- One of four legs under a steel welding table.
- Stands between a levelling foot, whose top is 50 mm above the floor and 90 mm across, and a flat corner plate 450 mm above the floor.
- Both are joined by M20 threads on the leg's axis. The threaded plugs in the leg's ends are made to suit it.
- The axis lies 74 mm inside both edges of the table, and the leg must not stand out past them.
- Load: 10 kN on a 250 kg table. On an uneven floor two legs may carry it all. Someone may also shove the table with 500 N.
- Spatter, dragged cables, boots.
- 600 a year.

With two legs carrying everything, each takes (10,000 + 2,450) / 2 = 6.2 kN. A round tube of 88.9 x 4 mm in S235 has 1,067 mm² of section, so that is 6 MPa. The shove is harder on it: 500 N at 450 mm gives 225,000 N mm, and with a modulus of 21,700 mm³ another 10 MPa. Strength is no issue; the diameter buys stiffness and a broad seat against the corner plate.

It also matches the 90 mm top of the foot, so no edge stands out to catch cables, and it stays well within the 148 mm that the table's edges allow.

The length is the plain distance between foot and plate, 400 mm. Two square saw cuts finish the piece. The 4 mm wall is thick enough to weld the plugs in without burning through.

CAD program (OpenSCAD, mm):

```openscad
// Leg. Its lower end is z = 0, which lies 50 mm above the floor.

$fn = 180;

TABLE_H = 650;
TABLE_SKIRT = 200;
LEG_D = 88.9;
LEG_WALL = 4;
FOOT_TOP = 50;
eps = 0.01;

LEG_L = TABLE_H - TABLE_SKIRT - FOOT_TOP;
bore = LEG_D - 2 * LEG_WALL;

difference() {
    cylinder(d = LEG_D, h = LEG_L);
    translate([0, 0, -eps])
        cylinder(d = bore, h = LEG_L + 2 * eps);
}
```
